Fresh cleaning solution for a scrubbing robot: 24 litres to the brim.

Datum: the middle of the tank's place on a flat steel shelf; y runs backward.
- Posts, stops and a second tank leave 314 along x and 224 along y.
- A 38 mm hose runs down through the rear right corner, at x −152, y 99.
- A roof plate lies 416 above the shelf, and a foam pad 14 thick under it clamps the tank. Its hole, 126 across at y 25, lets the filling neck through.
- The neck's rim is 512 up. It takes a hand-tight screw cap with a thread of pitch 8.
- A 12 mm outlet pipe leaves the floor at x 38, y 75. A level probe's fitting needs a 22 mm hole in the top at x −66, y 82.

Mild cleaner, constant sloshing. 1,000 a year.

A closed tank with a threaded neck, 1,000 times a year, suits rotational moulding: one cheap hollow mould and no core. HDPE resists the cleaner, and pipe and probe fittings can be welded to it.

The body is 310 × 220 × 402, which leaves 2 mm to each neighbour and 14 for the pad. Its upright corners have a radius of 85. A square corner would run into the hose; this one clears it by 6. Large radii also keep the 4 mm wall even.

Inside, the body holds 58,400 mm² × 394 = 23.0 litres and the neck 1.0. So 24 litres is met only to the brim, with no reserve for shrinkage.

The neck is 116 across, 5 clear of the roof's hole all round, with two turns of moulded thread. It is moulded with a closed dome, which is cut off at 512.

CAD program (CadQuery, mm):

```python
"""Clean tank."""

import cadquery as cq

CAP_GAP = 2
TANK_WALL = 4
TANK_SIZE, TANK_CORNER, TANK_EDGE_R, TANK_Y = (310, 220, 402), 85, 15, -250
TANK_NECK = (116, 514)
NECK_OFF = 25
PROBE_AT = (-66, -168)
PROBE_HOLE = 22
OUTLET_AT = (38, -175)
OUTLET_D = 12
NECK_R = 5
NECK_PITCH, RIDGE, RIDGE_TURN, RIDGE_DOWN = 8, (4.6, 1.4, 3), 730, 22  # the thread's ridge: foot, crest, height

width, depth, height = TANK_SIZE
neck_d, top = TANK_NECK


def ridge(radius, z, start, arc=RIDGE_TURN):
    """A thread that stands on this radius and points outward. It starts at the mould's parting."""
    foot, crest, high = RIDGE
    root = foot + 0.5 * (foot - crest) / high
    path = cq.Wire.makeHelix(NECK_PITCH, NECK_PITCH * arc / 360, radius)
    return (
        cq.Workplane("XZ")
        .polyline([
            (radius - 0.5, -root / 2),
            (radius + high, -crest / 2),
            (radius + high, crest / 2),
            (radius - 0.5, root / 2),
        ])
        .close()
        .sweep(path, isFrenet=True)
        .rotate((0, 0, 0), (0, 0, 1), start - RIDGE_TURN % 360 / 2)
        .translate((0, NECK_OFF, z))
    )


def tank_body(inset=0):
    neck = (
        cq.Workplane("XY", origin=(0, NECK_OFF, height - 20))
        .circle(neck_d / 2 - inset)
        .extrude(top - CAP_GAP - (height - 20))
    )
    return (
        cq.Workplane("XY", origin=(0, 0, inset))
        .rect(width - 2 * inset, depth - 2 * inset)
        .extrude(height - 2 * inset)
        .edges("|Z")
        .fillet(TANK_CORNER - inset)
        .faces("<Z or >Z")
        .edges()
        .fillet(TANK_EDGE_R - inset)
        .union(neck)
        .edges(cq.selectors.NearestToPointSelector((0, NECK_OFF, height - inset)))
        .fillet(NECK_R + inset)
    )


probe_hole = (
    cq.Workplane("XY", origin=(PROBE_AT[0], PROBE_AT[1] - TANK_Y, height - 8))
    .circle(PROBE_HOLE / 2)
    .extrude(9)
)
outlet_hole = (
    cq.Workplane("XY", origin=(OUTLET_AT[0], OUTLET_AT[1] - TANK_Y, -1))
    .circle(OUTLET_D / 2)
    .extrude(41)
)

result = (
    tank_body()
    .union(ridge(neck_d / 2, top - RIDGE_DOWN, 90))
    .cut(tank_body(TANK_WALL))
    .cut(probe_hole)
    .cut(outlet_hole)
)
```
